- One of ten parallel bars that form the grate of a welding table. Work lies on their top edges while it is arc welded or flame cut.
- Datum: centre of the bar's length, at work surface height.
- Side members: flat inner faces 307.5 mm to either side, which carry the ends. Each has a ledge 45 mm down with a 7 mm root radius.
- Neighbouring bars are 28 mm away, centre to centre. Slots between them must be at least 20 mm wide.
- Load: 1,000 N on one bar at midspan. No lasting bend, and at most 1.3 mm of sag.
- Flame, spatter and chipping hammers wear it. Users replace it themselves from ordinary stock.
- 3,000 a year.

Depth does the work here, since the slots limit the thickness to 8 mm. A flat 5 mm thick leaves slots of 23 mm.

At 40 mm deep, the bar sees 1,000 × 615 / 4 / 1,333 = 115 MPa and sags 0.87 mm with its ends taken as free to turn. A 30 mm flat would stay below yield at 205 MPa, but would sag 2.1 mm. The 40 mm bar also ends 5 mm above the ledge, where the root radius has almost run out, so square ends fit once deburred.

Rolled S235 flat, 40 x 5, is ordinary stock. It is sawn in bundles to 615 mm and needs no holes or notches, so a user can cut a replacement with any saw and weld it in.

The model, in build123d:

```python
"""Grate bar, along x. The origin is mid-length on the lower edge, 40 mm below the brief's datum."""

from build123d import *

TOP = 625
ANGLE_T = 5  # thickness of the side members, which are rolled angles
OPENING = TOP - 2 * ANGLE_T
BAR_T = 5
BAR_H = 40  # the deburred lower corners clear the angle's root
FROM_BASE = (Align.CENTER, Align.MIN)

with BuildPart() as bar:
    with BuildSketch(Plane.YZ):
        Rectangle(BAR_T, BAR_H, align=FROM_BASE)
    extrude(amount=OPENING / 2, both=True)

result = bar.part
```
